An arch-shaped aluminium yoke carries the arm of a bridge inspection robot. Its two side plates stand 106 mm apart. From the top of each foot their outer edge rises straight for 867 mm, then follows a 590 mm radius to the crown. This part closes the yoke's outside on one half, from foot toward crown, flush with that edge. At the crown two hanging lugs, side by side and each 220 mm wide, come down between the plates and swing by 1° each way, so the space there must stay open. The arm's load can put up to 25 kN lengthwise into this part. Four a year are needed, for use in rain and salt air.

One strip can follow both the leg and the curve, so there is no joint to weld where the bending starts. I cut it 106 mm wide from 6 mm 5052-H32 and roll its upper end to 584 mm inside, which brings the outer face to the plates' 590 mm edge.

The curve stops at 78°, 12° short of the crown. The end then stands 121 mm from the middle, 11 mm clear of the lugs. The swing uses only a millimetre or two of that; the rest is for welding error.

At 25 kN the strip sees 25,000 / (106 × 6) = 39 MPa along its length. At 3 mm it would be near 80 MPa, about all that 5052 keeps beside a weld.

On the curve the same force also presses the strip in or out between the plates, with 25,000 / (106 × 587) = 0.40 MPa. Held only at its edges, it bends crosswise with 0.40 × 106² / 8 = 562 N mm on each millimetre of length, or 562 / (6² / 6) = 94 MPa at mid-width. Both together come to 118 MPa at most, and there, clear of the welds, the sheet yields near 190 MPa. At 3 mm the bending alone would be 375 MPa, so the strip stays at 6 mm. It is painted with the yoke.

The part in CadQuery (millimetres):

```python
"""Yoke outer rim. It lies on its outer face: the foot end is at the origin, the leg runs along x and the curve bends up."""

import math
import cadquery as cq

PLATE = 12  # frames, flanges and lugs
HEAVY = 20  # the arm's bolted flanges, main lugs, feet and pads
ARC_R, ARC_X, ARC_Z, ROOT_SLOPE = 40000, -19330, 39281, 30.45
YOKE_S, YOKE_H = 4140, -500
YOKE_T, YOKE_R, YOKE_INNER_R, YOKE_TOP, YOKE_CROWN, YOKE_RIM, YOKE_SLOT = 130, 590, 490, 3970, 180, 6, 12
EYE = (220, 120, 60)


def polar(r, angle, centre=(0, 0)):
    return centre[0] + r * math.cos(math.radians(angle)), centre[1] + r * math.sin(math.radians(angle))


def arc_angle(s):
    return math.degrees(s / ARC_R)


def along(s, h=0, y=0):
    """The frame on the arm's arc, s from the arm's root and h above the arc: x points back to the root, z toward the bridge's deck."""
    turn = cq.Location((0, 0, 0), (0, 1, 0), arc_angle(s) - ROOT_SLOPE)
    return cq.Location((ARC_X, 0, ARC_Z)) * turn * cq.Location((0, y, h - ARC_R))


FOOT_Z = along(YOKE_S, YOKE_H).toTuple()[0][2]
LEG_Z = FOOT_Z + EYE[1] / 2 + HEAVY


def course(runs, t, lift=0):
    """The points of each run of a strip, lift above its underside. A run is a straight length or a bend (inner radius, angle)."""
    at, heading, out = (0, lift), 0, []
    for run in runs:
        if isinstance(run, tuple):
            inner, angle = run
            r, side = (inner + t - lift, 90) if angle > 0 else (inner + lift, -90)
            centre = polar(r, heading + side, at)
            out.append([polar(r, heading - side + angle * f, centre) for f in (0, 0.5, 1)])
            heading += angle
        else:
            out.append([at, polar(run, heading, at)])
        at = out[-1][-1]
    return out


def draw(line, spans):
    """Lines through two points and arcs through three, in the line that is being drawn."""
    for points in spans:
        line = line.threePointArc(*points[1:]) if len(points) == 3 else line.lineTo(*points[1])
    return line


YOKE_CENTRES = (YOKE_TOP - YOKE_R - LEG_Z, YOKE_TOP - YOKE_CROWN - YOKE_INNER_R - LEG_Z)  # above the feet
YOKE_OUTER_RUNS = [YOKE_CENTRES[0], (YOKE_R - YOKE_RIM, 90 - YOKE_SLOT)]
runs = YOKE_OUTER_RUNS
t = YOKE_RIM
width = YOKE_T - 2 * PLATE

under, over = course(runs, t), course(runs, t, t)
outline = draw(cq.Workplane("XZ").moveTo(*under[0][0]), under).lineTo(*over[-1][-1])
outline = draw(outline, [points[::-1] for points in reversed(over)]).close()

result = outline.extrude(width / 2, both=True)
```
